- Makes two glowing eyes on a small aircraft's dark face panel, from two white LEDs on a board behind it.
- Datum: centreline, front toward -y, heights z from the aircraft's feet; mm.
- Panel: two arc-shaped slots, 1.2 wide, of mean radius 2.6 about x = ±7.4, z = 52, each with a gap of 106 degrees centred 20 degrees inboard of its top. The outer face passes y = -53.9 at z = 52 and leans back by 12 degrees.
- Two panel posts at x = ±2.1, z = 52 end in shoulders at y = -51.6; 1.4 diameter pegs run on from them to the rear.
- LED board: front face at y = -48.3, on the same pegs.
- Clear room inside the panel: 23 wide, z = 48.3 to 55.6.
- It must not rattle, and it gets no fastener of its own.
- Quantity: 200,000 a year.

Light has to spread from two points into two even arcs, so I mould the guide in white PC, which scatters it and stands the LEDs' warmth.

A plate of 22 x 6.8 mm, 1.1 mm thick, gathers the light. Two arcs, 1.0 mm wide at the plate, grow from it through the panel's slots with 0.1 to 0.15 mm of room on each side, and end flush with the leaning face.

The distance from the posts' shoulders to the board is 3.3 mm. The plate takes 1.1 mm and a spacer in the middle the other 2.2, so the guide is trapped between them once the pegs are headed. The spacer also keeps a space in front of the board for the LEDs. Two holes, 1.55 mm at their narrow end, pass the pegs and bring the arcs to their slots. The pegs stand only 4.2 mm apart, so 0.15 mm of play in the holes would let the arcs swing by 0.26 mm; the slots, with at most 0.15 mm of room, keep the guide from turning that far.

Arcs point one way and the spacer the other, so a plain two-part mould can make it. With straight walls the arcs, up to 3 mm tall, the spacer and the holes would drag in the mould, so each has 1 degree of draft, taken off the arcs and the spacer and added to the holes. The tallest part of the arcs narrows to 0.9 mm at its tip, and the holes widen from 1.55 mm at the posts' shoulders to 1.67 mm at the board.

CAD program (build123d, mm):

```python
"""Light guide. Carries the light of two LEDs to the arcs of the eyes."""

import math
from build123d import *

BASE = (Align.CENTER, Align.CENTER, Align.MIN)
SIDES = (1, -1)
DRAFT = 1.0
STAKE_HOLE = 1.55
EYE_Z, EYE_X, EYE_R, EYE_W, EYE_GAP, EYE_TURN = 52, 7.4, 2.6, 1.0, 110, 20
FACE_PLANE = (-53.9, 12)
LAMP_WALL_Y = -47.5
EYE_POST_X = 2.1
EYE_POSTS = [(s * EYE_POST_X, EYE_Z) for s in SIDES]
EYE_BOARD, GUIDE, GUIDE_Y = (22, 8, 0.8), (22, 6.8, 1.1), -50.5


def polar(centre, radius, angle):
    return centre[0] + radius * math.cos(math.radians(angle)), centre[1] + radius * math.sin(math.radians(angle))


def along_y(points, y):
    """Places at (x, z) on a plane across the aircraft, with their z toward the nose."""
    return [Location((x, y, z), (90, 0, 0)) for x, z in points]


def raked(y, rake, inset=0):
    """A plane across the nose that passes y at the eyes' height and leans back by rake."""
    up = Vector(0, math.sin(math.radians(rake)), math.cos(math.radians(rake)))
    return Plane(Vector(0, y + inset, EYE_Z) - up * EYE_Z, x_dir=(1, 0, 0), z_dir=Vector(1, 0, 0).cross(up))


def eye_arcs(width):
    with BuildSketch() as arcs:
        with Locations((EYE_X, EYE_Z)):
            Circle(EYE_R + width / 2)
            Circle(EYE_R - width / 2, mode=Mode.SUBTRACT)
        eye, spread = (EYE_X, EYE_Z), EYE_GAP / 2 - (width - EYE_W) * 10
        Polygon(eye, polar(eye, 9, 90 + EYE_TURN - spread), polar(eye, 9, 90 + EYE_TURN + spread), align=None, mode=Mode.SUBTRACT)
        mirror(about=Plane.YZ)
    return arcs.sketch


with BuildPart() as guide:
    extrude(Plane.XZ.offset(GUIDE[2] - GUIDE_Y) * eye_arcs(EYE_W), amount=6, taper=DRAFT)  # from the plate's front
    split(bisect_by=raked(*FACE_PLANE), keep=Keep.BOTTOM)
    with BuildSketch(Plane.XZ.offset(-GUIDE_Y)):
        with Locations((0, EYE_Z)):
            RectangleRounded(*GUIDE[:2], 1.5)
    extrude(amount=GUIDE[2])
    with BuildSketch(Plane.XZ.offset(-GUIDE_Y)):  # bears on the eye board
        with Locations((0, EYE_Z)):
            SlotCenterToCenter(2 * EYE_POST_X, STAKE_HOLE + 2.2)
    extrude(amount=GUIDE_Y - LAMP_WALL_Y + EYE_BOARD[2], taper=DRAFT)
    depth = LAMP_WALL_Y - GUIDE_Y + GUIDE[2]  # to the posts' shoulders, where the holes are narrowest
    with Locations(*along_y(EYE_POSTS, LAMP_WALL_Y)):
        Cone(STAKE_HOLE / 2 + depth * math.tan(math.radians(DRAFT)), STAKE_HOLE / 2, depth, align=BASE, mode=Mode.SUBTRACT)

result = guide.part
```
